The front end of a 1500 rpm alternator rotor has no bearing, so a hub on its shaft joins it to the engine's flexible steel discs, passes 6160 N m at worst, carries about 5 kN of the rotor's weight and drives the cooling fan. Take the shaft's front end as datum: the shaft is 130.08 mm in diameter up to a shoulder 200 mm behind it, with a key 32 mm wide and 160 mm long that stands 7.2 mm proud, centred at 100 mm; the disc pack's rear face lies 9.7 mm in front, and the pack is 6 mm thick, with a 160 mm bore and twelve 16.7 mm holes on a 240 mm circle; the fan, with a 200.1 mm bore and six 13.5 mm holes on a 240 mm circle, seats 168 mm behind. We build 150 sets a year.

Two bolted faces and a keyed bore on one axis suit a casting. I use ductile iron, sand-cast with cores for bore and waist. Bore, disc pilot and disc face are turned in one set-up, because they decide how true the rotor's front end runs.

The 130 mm bore shrinks onto the shaft by 0.08 mm. If the key carried everything, its flank would see 6160 / 0.065 = 95 kN on 7.2 x 128 mm, or 103 MPa.

The front flange is 280 mm across and 33 mm thick at its twelve M16 threads, about two diameters of thread. Each bolt's share is 6160 / (0.12 x 12) = 4.3 kN. A 159.9 mm pilot centres the discs.

The fan's flange has six M12 threads and a 200 mm spigot. The waist keeps that diameter: even if bored out to the keyway's depth, it would see only about 5 MPa in torsion. The flanges' inner sides slope, which makes their roots 6 mm thicker than their rims.

The model, in OpenSCAD:

```openscad
// Coupling hub.

$fn = 180;

CAST_R = 8;
DISC_FLOOR = 15.7;
DISC_T = 2;
DISCS = 3;
DISC_BORE = 160;
HUB_FACE = DISCS * DISC_T - DISC_FLOOR;
HUB_D = 200;
HUB_FLANGE = 280;
HUB_CIRCLE = 240;
HUB_END = 200;
ROTOR_FAN_X = 168;
HUB_BOLTS = 12;
ROTOR_FAN_BOLTS = 6;
SPIGOT_PLAY = 0.1;
HUB_SEAT = 130;
HUB_KEY = [32, 18, 160];
eps = 0.1;

// Holes between two places along x, on a bolt circle about the x axis.
module drill(xs, circle, count, diameter) {
    for (k = [0 : count - 1])
        rotate([k * 360 / count, 0, 0])
            translate([xs[0] - eps, circle / 2, 0])
                rotate([0, 90, 0])
                    cylinder(d = diameter, h = xs[1] - xs[0] + 2 * eps, $fn = 48);
}

// Revolves an (x, radius) profile about the x axis.
module turned() {
    rotate([0, 90, 0])
        rotate_extrude()
            mirror([1, -1, 0])
                children();
}

// Height of a key's top above the axis.
function key_top(seat, key) = seat / 2 + 0.4 * key[1];

// The cast waist between the hub's flanges, as (x, radius).
module hub_waist(past = 2 * CAST_R) {
    r = HUB_D / 2;
    rim = HUB_FLANGE / 2 + past;
    slope = 0.15;

    offset(r = CAST_R, $fn = 48)
        offset(delta = -CAST_R)
            polygon([
                [HUB_FACE + 36 - slope * (rim - r), rim],
                [HUB_FACE + 36, r],
                [ROTOR_FAN_X - 26, r],
                [ROTOR_FAN_X - 26 + slope * (rim - r), rim]
            ]);
}

// The turned disc end, fan end and bore, as (x, radius).
module hub_faces() {
    r = HUB_D / 2;
    rim = HUB_FLANGE / 2;
    pilot = (DISC_BORE - SPIGOT_PLAY) / 2;
    bore = HUB_SEAT / 2;
    nose = -DISC_FLOOR - 1;

    polygon([
        // disc end
        [nose, pilot - 1],
        [-DISC_FLOOR, pilot],
        [HUB_FACE, pilot],
        [HUB_FACE, rim],
        // fan end
        [ROTOR_FAN_X, rim],
        [ROTOR_FAN_X, r],
        [HUB_END - 2, r],
        [HUB_END, r - 2],
        // bore
        [HUB_END, bore + 2],
        [HUB_END - 2, bore],
        [-DISC_FLOOR, bore],
        [nose, bore + 1]
    ]);
}

difference() {
    turned()
        difference() {
            hub_faces();
            hub_waist();
        }

    // keyway
    translate([-DISC_FLOOR - 1 - eps, -HUB_KEY[0] / 2, 0])
        cube([HUB_END + DISC_FLOOR + 1 + 2 * eps, HUB_KEY[0], key_top(HUB_SEAT, HUB_KEY) + 0.4]);

    drill([HUB_FACE, HUB_FACE + 36], HUB_CIRCLE, HUB_BOLTS, 16);
    drill([ROTOR_FAN_X - 26, ROTOR_FAN_X], HUB_CIRCLE, ROTOR_FAN_BOLTS, 12);
}
```
